- Closes the top of a control cabinet on a site robot.
- Shell: 2 mm sheet, 247 × 438 inside, bent corners. Datum: its inner right rear corner.
- The left wall is open for a door from 15 to 420 forward. A lintel spans the opening, flush with the shell's outside, its top 2 below the shell's edge.
- The door's upper hinge pin, 6 across, is pressed into the lintel from above, 239 left and 32 forward; it ends level with the shell's edge.
- Splashing water and dust must stay out. Hands reach the edge over the door.
- No load but a leaning hand.
- One per robot, 200 a year.

A folded lid would stand above the shell and add seams. A flat plate of 2 mm DC01 lies inside the walls instead, level with their edges, and is welded round. It only needs laser cutting.

The corners have a 2.5 mm radius to follow the shell's bends. Over the door there is no wall to stop at, so the plate has a tongue there, 405 long and 2 mm proud, that covers the lintel to its outer face. Water then runs off outside the door opening. This is the one edge that hands can touch, and it is deburred.

The hinge pin passes through a 6.5 mm hole. The clearance matters: the lintel alone grips the pin, and the thin roof can't push it askew if it shifts by up to 0.25 mm in welding. If it shifts further, the hole is opened with a burr before the pin goes in, no deeper than the plate's 2 mm: a file would reach into the lintel's hole and spoil its grip on the pin. Left open, the gap round the pin leads water to the lap between plate and lintel, which nothing seals, and from there into the cabinet. So once the pin is in, the gap is filled all round with an elastic sealant, which is also smeared over the pin's end. It gives way, so the roof still can't push the pin askew. Whenever the pin is taken out, the sealant is renewed. The lintel supports the plate along the door side, so a leaning hand needs no extra rib.

The model, in CadQuery:

```python
"""Cabinet roof. x points right, y forward, z up. The shell's inner right rear corner lies at x = -116, y = -370, and its upper edge at z = 1750."""

import cadquery as cq

HALF_W = 365
HALF_L = 372
TOP = 1750
SKIN = 2
CABINET_X = -114
CABINET_Y = 70
TALL_DOOR_Y = (-355, 50)
PIN_D = 6
PIN_IN = 17
PIN_DEPTH = 10

a, b, c, d = SKIN - HALF_W, CABINET_X - SKIN, SKIN - HALF_L, CABINET_Y - SKIN
rear, front = TALL_DOOR_Y
head_pin = (PIN_DEPTH - HALF_W, rear + PIN_IN)

# the tongue over the tall door's opening
tongue = cq.Workplane("XY", origin=(-HALF_W, rear, TOP - SKIN)).box(SKIN, front - rear, SKIN, centered=False)

roof = (
    cq.Workplane("XY", origin=(a, c, TOP - SKIN))
    .box(b - a, d - c, SKIN, centered=False)
    .edges("|Z")
    .fillet(2.5)
    .union(tongue)
    .faces(">Z")
    .workplane(origin=(0, 0, TOP))
    .pushPoints([head_pin])
    .hole(PIN_D + 0.5)  # filled with elastic sealant once the pin is in
)

result = roof
```
